- **Job:** closes the top of a deep fryer behind its bowl, holds the plug-in control head, and stops the bowl going in back to front.
- **Datum:** middle of the fryer at worktop height; y to the rear.
- **Shell:** outside 220 × 350 mm, corners 25 mm, 0.6 mm sheet. Its edge drops to z = 251.5 from y = 95 back. Threaded M3 tabs at x ±57, y 167.
- **Bowl:** rim 225 mm wide, corners 29 mm, rear edge at y = 118, turned down to z = 252.5. A notch 24 mm wide in the middle of that edge is open up to z = 260.5.
- **Head:** rests at z = 259.5 over 137 × 59 mm centred on y = 156. Its foot, 90 mm wide, y 131 to 167, reaches 36 mm down.
- **Safety switch:** in the foot at x −21, y 149, up a 5 mm hole; must be pressed to z = 224.7.
- **Surroundings:** beside a bowl of oil at 190 °C; spills.
- **Quantity:** 200,000 a year.

This part sits against a hot bowl rim and has a deep socket, a pin and screw seats. That points to one injection moulding in PA6-GF30, which stays stiff when warm, with 2.2 mm walls.

The cap laps over the shell, and its arms run forward to y = 87, so they cover the step in the shell's edge. Ribs, 1.6 mm thick at the root, stand on that edge at each side.

The socket has 0.3 mm of play round the head's foot and is 40 mm deep, 4 mm more than the foot. Three 10 mm holes in its floor let spills out. A 3.5 mm pin rises from the floor to z = 224.7 and presses the switch only when the head is seated.

The two M3 screws lie under the head, so their heads sink into 7 mm wells.

A lug 16 mm wide enters the bowl's notch with 4 mm free each side. Back to front, the bowl's plain edge rides on the lug at 259.5 mm, 7 mm too high, and the user sees it.

The part in FreeCAD (millimetres):

```python
"""Rear bracket."""

import math

import FreeCAD as App
import Part
from FreeCAD import Vector

WALL, DRAFT, LOW_DRAFT = 2.2, 1, 0.6  # mouldings
CLEAR = 3.2
CUP = 10.5
CUP_BORE = 7
CUP_FLOOR = 2
SIDES = (-1, 1)
WIDTH, DEPTH, CORNER = 220, 350, 25
REAR = DEPTH / 2
SHELL_REAR_TOP = 251.5
TAB_HOLE = 8
REAR_TABS = [(s * 57, REAR - TAB_HOLE) for s in SIDES]
RIM_W = 225
RIM_FRONT = -180
RIM_REAR = 118
RIM_R = 29
BOWL_KEY_W = 24
BRACKET_LAP, BRACKET_TIP, BRACKET_LOW, HEAD_Z = 5, 87, 249, 259.5
HEAD_Y = 156
PLUG_W, PLUG_FRONT, PLUG_REAR, PLUG_H, SOCKET_H = 90, -25, 11, 36, 40
SOCKET_DRAIN, SOCKET_DRAINS = 10, [(x, 4) for x in (-36, 0, 36)]
CUTOUT_X = 21
CUTOUT_Y = -7
BUTTON_OUT = 1
HEAD = Vector(0, HEAD_Y, HEAD_Z)
X_AXIS, Z_AXIS = Vector(1, 0, 0), Vector(0, 0, 1)


def frustum(w, depth, h, dx, dy):
    """A rectangle, w wide, rising h and drawn in by dx and dy on each side."""
    x, y = w / 2, depth / 2
    wedge = Part.makeWedge(-x, 0, -y, dy - y, dx - x, x, h, y, y - dy, x - dx)
    return wedge.rotated(Vector(0, 0, 0), X_AXIS, 90)


def block(w, y0, y1, r, z0, z1, lean=DRAFT, x=0):
    """The plan at z0, extruded to z1 and narrowing by its draft angle."""
    depth, h = y1 - y0, abs(z1 - z0)
    inset = h * math.tan(math.radians(lean))
    if r:
        # a cross of two slabs, with a quarter cone in each corner
        a, b = w / 2 - r, depth / 2 - r
        parts = [frustum(2 * a, depth, h, 0, inset)]
        for i, (cx, cy) in enumerate([(a, b), (-a, b), (-a, -b), (a, -b)]):
            centre = Vector(cx, cy, 0)
            corner = Part.makeCone(r, r - inset, h, centre, Z_AXIS, 90)
            parts.append(corner.rotated(centre, Z_AXIS, 90 * i))
        solid = frustum(w, 2 * b, h, inset, 0).fuse(parts).removeSplitter().Solids[0]
    else:
        solid = frustum(w, depth, h, inset, inset)
    if z1 < z0:
        solid = solid.rotated(Vector(0, 0, 0), X_AXIS, 180)
    return solid.translated(Vector(x, (y0 + y1) / 2, z0))


def pegs(d, z0, z1, points=((0, 0),), lean=LOW_DRAFT):
    """Round bosses or holes, d across at z0."""
    h = abs(z1 - z0)
    tip = d / 2 - h * math.tan(math.radians(lean))
    return Part.makeCompound(
        [Part.makeCone(d / 2, tip, h, Vector(x, y, z0), Vector(0, 0, z1 - z0)) for x, y in points]
    )


def rim(grow, z0, z1, lean):
    """The outline of the bowl's rim, grown all round."""
    return block(RIM_W + 2 * grow, RIM_FRONT - grow, RIM_REAR + grow, RIM_R + grow, z0, z1, lean)


def bracket_cap(inset):
    lap = BRACKET_LAP - inset
    cap = block(WIDTH + 2 * lap, BRACKET_TIP - 60, REAR + lap - 2, CORNER + lap, BRACKET_LOW, HEAD_Z - inset)
    top = max(cap.Faces, key=lambda face: face.CenterOfMass.z)
    return cap.makeFillet(3 - inset, top.Edges)


def plug(grow, z0, z1):
    """The foot of the head, grown all round."""
    return block(PLUG_W + 2 * grow, PLUG_FRONT - grow, PLUG_REAR + grow, 6 + grow, z0, z1, LOW_DRAFT)


pin = [(-CUTOUT_X, HEAD_Y + CUTOUT_Y)]
bracket = (
    bracket_cap(0)
    .cut(bracket_cap(WALL))
    .cut(rim(0.3, BRACKET_LOW - 1, HEAD_Z + 1, LOW_DRAFT))
    .cut(block(2 * WIDTH, 0, BRACKET_TIP + 0.2, 0, HEAD_Z + 1, BRACKET_LOW - 1))
)

# socket, interlock pin, screw cups and ribs that stand on the shell
bracket = bracket.fuse(plug(0.3 + WALL, -1, -SOCKET_H - WALL).translated(HEAD))
bracket = bracket.fuse(pegs(CUP, HEAD_Z - 1, SHELL_REAR_TOP, REAR_TABS))
for s in SIDES:
    for y in (122, 146):
        bracket = bracket.fuse(
            block(8, y - 0.8, y + 0.8, 0, HEAD_Z - 2, SHELL_REAR_TOP, x=s * (WIDTH / 2 - 0.5))
        )
bracket = (
    bracket.cut(plug(0.3, 0, -SOCKET_H).translated(HEAD))
    .cut(pegs(CUP_BORE, HEAD_Z, SHELL_REAR_TOP + CUP_FLOOR, REAR_TABS))
    .cut(pegs(CLEAR, SHELL_REAR_TOP + CUP_FLOOR, SHELL_REAR_TOP, REAR_TABS))
    .fuse(pegs(3.5, HEAD_Z - SOCKET_H, HEAD_Z - PLUG_H + WALL - BUTTON_OUT, pin))
)

# the socket's drains, and the lug that keys the bowl
bracket = bracket.cut(pegs(SOCKET_DRAIN, -SOCKET_H, -SOCKET_H - WALL, SOCKET_DRAINS).translated(HEAD))
bracket = bracket.fuse(block(BOWL_KEY_W - 8, RIM_REAR - 6, RIM_REAR + 2, 1, HEAD_Z - WALL, HEAD_Z))

result = bracket.removeSplitter()
Part.show(result)
```
